- Job: the watertight front 200 mm of a small survey boat's hull. 10 a year.
- Datum: x from the centre line, y aft from the boat's front, z up. The flat bottom is at z = 80, the water at z = 135.
- Next hull section, at y = 200: half widths 52 at z = 80, 63 at z = 100, 77.5 at z = 145 and 91 at z = 190. It brings its own 1.4 mm end wall and two 4 mm pins at x = ±36, z = 88, standing out 6 mm.
- Foredeck: its 2.4 mm skirt stands on the rim at z = 190, flush outside, with room inside it up to z = 195.2.
- Foam 40 mm thick, up to 132 wide, sits against the rear wall from z = 102 to 190.
- A fender outside each cheek comes to rest on the hull between z = 163 and 185 when hit hard.
- Load: 100 N aft on the stem at z = 145.
- Printer bed: 250 × 210 mm.

This section has to part the water, take a knock on the nose and stay tight. It is PETG, filament-printed keel down and sealed with brushed epoxy.

The stem rakes from y = 82 at the bottom to y = 2 at the rim. Its flattest stretch leans 19 mm in 20 mm of height, under 45°, so each layer carries the next. The belt that receives the fender, z = 163 to 185, is a step in the side and does need support.

The bottom is 2.6 mm thick and the sides 2.7 mm, measured level. Below z = 145 the stem leans so far that its wall is only 2.0 mm thick, measured square to its face. The rear wall is only 1.4 mm, because it is glued to the neighbour's equal wall and they work as 2.8 mm. Small blocks behind that face give the pins 6.4 mm of depth in 4.2 mm holes.

A 2 mm lip rises 5 mm inside the deck's skirt. It locates the deck and adds its outer face to the glue joint.

The model, in CadQuery:

```python
"""Hull bow. The program serves all three hull sections; transom, sponsons, open frame, leads, posts, fittings, inserts and pegs belong to the two behind this one."""

import math
import cadquery as cq

KEEL_Z, BILGE_Z = 80, 100
CHINE_Z, SEAM_Z, BAND_Z = 145, 190, 200
LENGTH, TRANSOM_X = 580, 90  # the transom is upright and carries the thrusters
SIDE_X, SIDE_FROM, SIDE_TO = 100, 290, 545  # the flat sides that carry the sponsons
FLAT_SIDE = [(SIDE_X, SIDE_FROM), (SIDE_X, SIDE_TO)]
QUARTER = [*FLAT_SIDE, (TRANSOM_X, LENGTH)]
FLOOR_X, FLOOR_END = 87, 562  # the flat of the bottom
GUNWALE = (30, 28, [(88, 173), *QUARTER])
HULL_LINES = {
    KEEL_Z: (90, 8, [(46, 185), (FLOOR_X, SIDE_FROM), (FLOOR_X, SIDE_TO), (82, FLOOR_END)]),
    BILGE_Z: (71, 8, [(56, 182), *QUARTER]),
    CHINE_Z: (30, 8, [(72, 178), *QUARTER]),
    SEAM_Z: GUNWALE,
    BAND_Z: GUNWALE,
}
BOW_BELT, BOW_BELT_Z = [(37.5, 47), (84.5, 160)], (163, 185)
BOW_CHEEK = {CHINE_Z: [(35, 95), (66, 166), (66, 168)], BOW_BELT_Z[0]: [(43, 95), (73, 135), (70, 158)]}  # a creased facet under the belt
WALL, SIDE_WALL = 2.6, 2.4  # bottom and bow; topsides abaft the bow and the deck's skirt, six whole beads
FIT = 0.2
LEAD_IN = 0.5
FORE_CUT = 200  # the hull is bonded from three sections that fit the printer
BULKHEAD = 1.4  # each section's half of the bonded wall
LIP_H, LIP_T = 5, 2  # the deck sits over this lip
DOWEL_D, DOWEL_L, DOWEL_Z, DOWEL_BLOCK = 4, 12, 88, (10, 9, 12)
DOWELS = {FORE_CUT: 36}  # joint: distance from the centre line
SIDES = (1, -1)
FAR = 1000


def both(half):
    """An outline from its port half."""
    return [*half, *[(-x, y) for x, y in reversed(half)]]


def plan(half, z):
    return cq.Workplane("XY", origin=(0, 0, z)).polyline(both(half)).close()


def hull_plan(z, inset=0):
    """The hull's outline at any height, between two of its lines."""
    low, high = max(h for h in HULL_LINES if h <= z), min(h for h in HULL_LINES if h >= z)
    mix = lambda a, b: a if low == high else a + (b - a) * (z - low) / (high - low)
    (y0, r0, side0), (y1, r1, side1) = HULL_LINES[low], HULL_LINES[high]
    centre, radius = mix(y0, y1), mix(r0, r1)
    side = [(mix(a[0], b[0]), mix(a[1], b[1])) for a, b in zip(side0, side1)]
    x, y = side[0]
    angle = math.atan2(y - centre, x) - math.acos(radius / math.hypot(x, y - centre))
    tangent = (radius * math.cos(angle), centre + radius * math.sin(angle))
    outline = (
        cq.Workplane("XY", origin=(0, 0, z))
        .polyline(both([tangent, *side]))
        .threePointArc((0, centre - radius), tangent)
        .close()
    )
    return outline.offset2D(-inset, "intersection") if inset else outline


def lofted(outlines):
    return cq.Workplane(obj=cq.Solid.makeLoft([outline.val() for outline in outlines], True))


def between(body, start, end):
    """The part of a body between two stations."""
    return body.intersect(cq.Workplane("XY").box(FAR, end - start, FAR).translate((0, (start + end) / 2, 0)))


LIP_TOP, LIP_INSIDE = SEAM_Z + LIP_H, SIDE_WALL + FIT + LIP_T

start = 0
end = FORE_CUT
aft_wall = BULKHEAD
side_wall = WALL + 0.1

hull_skin = (
    lofted([hull_plan(z) for z in (KEEL_Z, BILGE_Z, CHINE_Z, SEAM_Z)])
    .union(plan(BOW_BELT, BOW_BELT_Z[0]).extrude(BOW_BELT_Z[1] - BOW_BELT_Z[0]))
    .union(lofted([plan(half, z) for z, half in BOW_CHEEK.items()]))
    .union(
        lofted(
            [
                hull_plan(SEAM_Z, SIDE_WALL + FIT),
                hull_plan(LIP_TOP - 1, SIDE_WALL + FIT),
                hull_plan(LIP_TOP, SIDE_WALL + FIT + LEAD_IN),
            ]
        )
    )
)

levels = [
    (KEEL_Z + WALL, WALL + 0.2),
    (BILGE_Z, WALL + 0.2),
    (BILGE_Z + 4, side_wall),
    (CHINE_Z, side_wall),
    (SEAM_Z - 6, side_wall),
    (SEAM_Z, LIP_INSIDE),
    (BAND_Z, LIP_INSIDE),
]
hull_room = lofted([hull_plan(z, inset) for z, inset in levels])

tub = between(hull_skin, start, end).cut(between(hull_room, start, end - aft_wall))

dowel_blocks = (
    cq.Workplane("XY", origin=(0, end - DOWEL_BLOCK[1] / 2, KEEL_Z + 1))
    .pushPoints([(s * DOWELS[end], 0) for s in SIDES])
    .box(*DOWEL_BLOCK, centered=(True, True, False))
)
tub = (
    tub.union(dowel_blocks)
    .copyWorkplane(cq.Workplane("ZX", origin=(0, end, DOWEL_Z)))
    .pushPoints([(0, s * DOWELS[end]) for s in SIDES])
    .cskHole(DOWEL_D + FIT, DOWEL_D + 2 * LEAD_IN, 90, depth=DOWEL_L / 2 + 0.4)
)

result = tub
```
